Protect the front edge of a racing quadcopter's deck from gates and landings. The deck is a phenolic laminate plate 4 mm thick and 42 mm wide, with 5 mm corner radii. From its front edge, a camera mount stands on top from 7.5 mm back, and two screw heads underneath, 5.7 mm across, sit 20 mm back and 16.5 mm either side of the centreline. Those heads stand 1.65 mm proud and carry the aircraft on the ground, so nothing else may touch down. The loaded aircraft weighs 0.63 kg, and parked vans reach 50 °C. The workshop has no rubber-like material; it needs 300 a year.

Without rubber, the part can only spread a blow and save the laminate's edge from splitting. It is a PETG band, printed on its lip and glued on with a 0.05 mm gap. PETG stays firm at 50 °C.

The band is flush with the deck, so the camera mount is free. It stands 2 mm ahead of the plate in the middle and about 3 mm near the corners, which meet a gate first, and it thins to 1.3 mm at its rear ends. These stop 16 mm back, ahead of the screw heads. A lip 1.2 mm thick reaches 3 mm under the plate, which sets the height and adds glue area. With the gap it hangs 1.25 mm below the plate, 0.4 mm clear of the ground. The upper edge is rounded to 1.1 mm.

The model, in CadQuery:

```python
"""Nose bumper. The front faces -y: the deck's front edge lies at y = -91.5, and its top at z = 0."""

import cadquery as cq

PLATE_T = 4
BODY_W = 42
NOSE_Y = -91.5
NOSE_R = 5
GLUE = 0.05
GUARD_TIP = 1.3
GUARD_EDGE = 1.1
LIP_T, LIP_W = 1.2, 3  # under the plate
BUMPER_END, BUMPER_CORNER, BUMPER_FRONT, BUMPER_R = -75.5, (25, -96), -93.5, 7


def nose(margin, depth):
    """The plate's outline, grown by that margin, reaching that depth above and below z = 0."""
    return (
        cq.Workplane("XY")
        .box(BODY_W + 2 * margin, -NOSE_Y + 2 * margin, 2 * depth)
        .edges("|Z")
        .fillet(NOSE_R + margin)
        .translate((0, NOSE_Y / 2, 0))
    )


def edge_guard(outline):
    """A rounded band of that outline round the plate's edge, flush with the deck at z = 0, with a lip under the plate."""
    return (
        outline
        .faces(">Z").edges().fillet(GUARD_EDGE)
        .faces("<Z").edges().chamfer(GUARD_EDGE / 2)
        .cut(nose(GLUE, PLATE_T + GLUE))
        .cut(nose(-LIP_W, 2 * PLATE_T))
    )


x, y = BUMPER_CORNER
tip = BODY_W / 2 + GUARD_TIP
plan = (
    cq.Workplane("XY")
    .moveTo(-x, y)
    .threePointArc((0, BUMPER_FRONT), (x, y))
    .lineTo(tip, BUMPER_END)
    .lineTo(-tip, BUMPER_END)
    .close()
    .extrude(-(PLATE_T + GLUE + LIP_T))
    .edges("|Z").edges("<Y").fillet(BUMPER_R)
    .edges("|Z").edges(">Y").fillet(GUARD_TIP)
)

result = edge_guard(plan)
```
